Cover for the motor under a weaving head's plate, close to a welding arc. It carries nothing but a cable socket.

Position x along the plate and y across it from the head's tilt axis; depth below the plate's underside; mm.
- Motor flange against the plate: x from 17.6 to 85.4, y ±25.4, 7 deep, corners R8.5. It has M3 threads in its long edges at x = 27 and 76, 3.5 deep.
- Motor on an axis at (67, -3): 36 round, then 35.2 square with 4 mm corner cuts, ending 77 deep
- Switch at (32, 8), ending 16.5 deep, with wires leaving its end
- Socket: 16 mm thread, nut outside, 11 of lugs inside, facing away from the plate
- A clamp beside it reaches x = 13
- It must come off without disturbing the motor
- 300 a year

Since the motor hangs on its own flange, this is only a shell that slips over the flange and is held by four M3 screws through its sides. It is milled from a block of 6061, hollowed from the open side, with 2.5 mm walls that stand up to spatter.

Only the motor needs depth. The shell is 89 deep from x = 46 to 88, and 43 deep from there back to x = 15, which clears the clamp by 2 mm. Inside, the motor has at least 0.5 mm at each end along x and 9.5 mm below it. As the motor sits 3 mm off the middle, its leads have about 11 mm on the wider side.

The socket goes through the floor of the shallow part in a 16.2 mm hole at (30, 6). Its lugs end 13 mm from the switch, room for the wires to bend.

Inner corners are R8.5, like the flange's, so a cutter of up to 17 mm can reach the 86.5 mm depth.

The model, in FreeCAD:

```python
"""Motor housing. A cover only: it slips over the motor's flange."""

import FreeCAD as App
import Part
from FreeCAD import Vector

CLEAR = {2: 2.4, 2.5: 2.9, 3: 3.4, 4: 4.5, 5: 5.5, 6: 6.6}
EDGE_BREAK = 1
GX_HOLE = 16.2
HOUSE_FROM, HOUSE_STEP, HOUSE_TO, HOUSE_W, HOUSE_LOW, HOUSE_TALL, HOUSE_WALL = 15, 46, 88, 56, 43, 89, 2.5
HOUSE_EDGE, HOUSE_CORNER, HOUSE_SCREW_X, HOUSE_SOCKET = 1.5, 8.5, (27, 76), (30, 6)
FLANGE_T = 7
Y = Vector(0, 1, 0)
Z = Vector(0, 0, 1)


def rounded_box(start, end, width, depth, radius):
    """A box from z = 0 down to depth, with rounded upright edges."""
    box = Part.makeBox(end - start, width, depth, Vector(start, -width / 2, -depth))
    return box.makeFillet(radius, [e for e in box.Edges if e.BoundBox.ZLength > depth / 2])


def holes(points, out, d, depth):
    """Holes that open toward out."""
    return [Part.makeCylinder(d / 2, depth, Vector(*p), -out) for p in points]


def house_room(start, depth):
    return rounded_box(start + HOUSE_WALL, HOUSE_TO - HOUSE_WALL, HOUSE_W - 2 * HOUSE_WALL,
                       depth - HOUSE_WALL, HOUSE_CORNER)


low = rounded_box(HOUSE_FROM, HOUSE_TO, HOUSE_W, HOUSE_LOW, HOUSE_EDGE)
tall = rounded_box(HOUSE_STEP, HOUSE_TO, HOUSE_W, HOUSE_TALL, HOUSE_EDGE)
housing = low.fuse(tall).removeSplitter()
housing = housing.makeChamfer(EDGE_BREAK, [e for e in housing.Edges if e.CenterOfMass.z < -HOUSE_TALL + 0.01])

for start, depth in ((HOUSE_FROM, HOUSE_LOW), (HOUSE_STEP, HOUSE_TALL)):
    housing = housing.cut(house_room(start, depth))

cuts = holes([(*HOUSE_SOCKET, -HOUSE_LOW)], -Z, GX_HOLE, HOUSE_WALL)
for s in (-1, 1):
    cuts += holes([(x, s * HOUSE_W / 2, -FLANGE_T / 2) for x in HOUSE_SCREW_X], Y * s, CLEAR[3], HOUSE_WALL + 1)
for hole in cuts:
    housing = housing.cut(hole)

result = housing.removeSplitter()
Part.show(result)
```
